- Links the end cap of a hardness tester's loading sleeve to the catch at the front. It is the sleeve's only guide.
- Datum: the catch's rear face. The catch is tapped M4.5 x 0.5, 5.9 mm deep.
- End cap: front face 46.7 mm behind the datum, tapped M4.5 x 0.5 right through 8.2 mm; a spring sits on the far side, so nothing may stand out there.
- Guide: a brass bush, 5 mm H7, from 0 to 20.2 mm behind; the rod slides 26.5 mm forward, dry.
- A 2 mm release pin runs through the middle. The shoulder of its 3.4 mm head must stop 5.1 mm ahead of the datum.
- The catch is fitted after the cap and the bush, with the bush pushed back.
- Pull: 100 N by hand, plus shock if the sleeve is let go.
- Quantity: 3,000 yearly.

A 2.2 mm hole nearly 60 mm long is 27 diameters deep, so I start from hard-drawn 304 tube and turn only the ends. The shank is ground to 4.95 mm for the 5 mm bush.

The front stud is 5.1 mm long, and its end face is the stop for the pin's head. The rear stud is 7.9 mm, 0.3 mm short of coming through the cap. Both have reliefs, so the shoulders seat fully. Flats 4 mm across, from 2 to 5 mm behind the front shoulder, hold the rod while the catch is tightened.

The reliefs are the weakest place: 3.85 mm outside, 2.2 inside, 7.8 mm². A 100 N pull gives 13 MPa. The shock of a sleeve let go is far higher and is the reason for hard-drawn stock, which yields above 500 MPa.

CAD program (CadQuery, mm):

```python
"""Catch rod."""

import cadquery as cq

ROD_THREAD = (4.5, 0.5)
RELIEF_W, RELIEF_DEPTH = 1.1, 0.65  # the depth counts in pitches
EDGE = 0.3
COCKED = 26
NOSE_L = 56.7
BALL_OUT = 1.8
BODY_L = 20.3
FLANGE_L = 0.6
NECK_L = 4.4
CATCH_L = 25
HOOK_L = 1.2
ROD_D, ROD_BORE, ROD_STUD, ROD_CAP_STUD = 4.95, 2.2, 5.1, 7.9
ROD_FLATS, ROD_FLATS_AT, ROD_FLATS_L = 4, 3.5, 3
SLEEVE_L = 62
SLEEVE_Z = 132.5
CAP_HEAD = 4
CAP_STUD = 6
CAP_GUIDE = 8.2
BODY_Z = BALL_OUT + NOSE_L
PLUG_Z = BODY_Z + BODY_L
CATCH_Z = PLUG_Z + FLANGE_L + NECK_L + COCKED - HOOK_L
ROD_Z = CATCH_Z + CATCH_L
CAP_L = CAP_GUIDE + CAP_STUD + CAP_HEAD
CAP_Z = SLEEVE_Z + SLEEVE_L + CAP_HEAD - CAP_L
ROD_L = CAP_Z - ROD_Z


def barrel(d, z0, z1):
    return cq.Workplane("XY", origin=(0, 0, z0)).circle(d / 2).extrude(z1 - z0)


def relief_d(thread):
    return thread[0] - 2 * RELIEF_DEPTH * thread[1]


def stud(thread, shoulder, tip, lead=EDGE):
    """An outside thread with a relief at its shoulder and a chamfer at its tip."""
    up = tip > shoulder
    crest = (
        barrel(thread[0], shoulder + (RELIEF_W if up else -RELIEF_W), tip)
        .faces(">Z" if up else "<Z")
        .edges()
        .chamfer(lead)
    )
    return barrel(relief_d(thread), shoulder, tip).union(crest)


def spanner_flats(across, z, length):
    return (
        cq.Workplane("XY", origin=(0, 0, z))
        .pushPoints([(0, -across), (0, across)])
        .box(2 * across, across, length)
    )


rod = (
    barrel(ROD_D, 0, ROD_L)
    .union(stud(ROD_THREAD, 0, -ROD_STUD))
    .union(stud(ROD_THREAD, ROD_L, ROD_L + ROD_CAP_STUD))
    .cut(barrel(ROD_BORE, -ROD_STUD, ROD_L + ROD_CAP_STUD))
    .cut(spanner_flats(ROD_FLATS, ROD_FLATS_AT, ROD_FLATS_L))
)

result = rod
```
